On a lifting mast, a gear rack and a guide rail run side by side on a welded steel column 100 mm wide, and need one true seat. Datum: the column's centreline and the top of a lower seat, from which the rail continues; the column goes on for 2,378 mm. The rail is 28 mm wide, centred at +7 mm, and ends at 2,240 mm; M8 screws every 80 mm, the first at 40 mm. The rack's back lies at -36 mm, its teeth point away from the rail to -65 mm, and it runs from 40 to 2,290 mm; M8 screws at -47 mm, every 125 mm from 102.5 mm. The pinion drives with 14 kN at most and pushes the rack toward the rail with 5.1 kN. Guide blocks pass 6 mm above the seat. Quantity: 12 a year.

Rack and rail must stay parallel, or the backlash changes along the stroke. One raised shoulder between them, from -36 to -7 mm, locates both: the rack's back bears on one side and the rail's edge on the other. It also takes the 5.1 kN off the screws. Over one screw pitch that is 5,100/(125 x 4) = 10 MPa. At 4 mm high it passes 2 mm under the guide blocks.

The bar is S235, 100 mm wide and 2,300 mm long. It runs from -68 to +32 mm, so it supports the rack out to its teeth, past the column's edge. The floor is 12 mm thick, which gives M8 a thread of 1.5 diameters without relying on the column's wall.

Welding bends a bar this long. It is therefore welded on as flat bar, stress relieved, and only then milled, drilled and tapped with the mast's other seats in one clamping.

The part in build123d (millimetres):

```python
"""Lift rack seat. x runs up the column from the top of the lower seat; y = 0 is the bar's middle, at -18 mm from the column's centreline, and +y points toward the rail.
The constants give places from the mast's middle, which lies 213 mm from that centreline on the rack's side, and heights from the floor."""

from build123d import *

def grid(us, vs):
    return [(u, v) for u in us for v in vs]


def row(first, pitch, count):
    return [first + k * pitch for k in range(count)]


SHOULDER = 4
RAIL_30 = (28, 26, 60, 45, 97, (20, 20))
RAIL_PITCH = 80
RACK_HOLE_Y = 11
RACK_PITCH = 125
LIFT_RACK_BACK, LIFT_RACK_TOP, LIFT_RACK_L = 177, 4620, 2250
Z_SEAT_T = 12
Z_SEAT_L = 560
Z_WIDE_SEAT = (145, 245)
Z_WIDE_SEAT_L = 2300
Z_RAIL_X = 220
Z_RAIL_FOOT = 1770
Z_RAIL_L = 2800


def holes(points, d, depth, plane=Plane.XY):
    """Holes that start on the plane and go along its normal."""
    with Locations(plane), Locations(*points):
        Cylinder(d / 2, depth, align=(Align.CENTER, Align.CENTER, Align.MIN), mode=Mode.SUBTRACT)


def rounded(w, h, r, point=(0, 0), plane=Plane.XY):
    with BuildSketch(plane) as sketch:
        with Locations(point):
            RectangleRounded(w, h, r) if r else Rectangle(w, h)
    return sketch.sketch


def slab(w, h, r, z0, z1, point=(0, 0), plane=Plane.XY, mode=Mode.ADD):
    extrude(rounded(w, h, r, point, plane.offset(z0)), amount=z1 - z0, mode=mode)


def seat(w, t, length, points, d=8, shoulder=None):
    """Flat bar with tapped holes, its underside at z = 0; shoulder gives the two sides of a reference edge. The drill's run-out in the tube below is left off"""
    with BuildPart() as part:
        slab(length, w, 0, 0, t, (length / 2, 0))
        if shoulder:
            slab(length, abs(shoulder[1] - shoulder[0]), 0, t, t + SHOULDER, (length / 2, sum(shoulder) / 2))
        holes(points, d, t)
    return part.part


def screw_row(length, pitch, y=0, start=0):
    return grid(row(start + pitch / 2, pitch, round(length / pitch)), (y,))


WIDE_SEAT_X, WIDE_SEAT_Z = sum(Z_WIDE_SEAT) / 2, Z_RAIL_FOOT + Z_SEAT_L
LIFT_SHOULDER = (LIFT_RACK_BACK - WIDE_SEAT_X, Z_RAIL_X - RAIL_30[0] / 2 - WIDE_SEAT_X)

rack = screw_row(LIFT_RACK_L, RACK_PITCH, LIFT_RACK_BACK - RACK_HOLE_Y - WIDE_SEAT_X, LIFT_RACK_TOP - LIFT_RACK_L - WIDE_SEAT_Z)

result = seat(Z_WIDE_SEAT[1] - Z_WIDE_SEAT[0], Z_SEAT_T, Z_WIDE_SEAT_L, screw_row(Z_RAIL_L - Z_SEAT_L, RAIL_PITCH, Z_RAIL_X - WIDE_SEAT_X) + rack, shoulder=LIFT_SHOULDER)
```
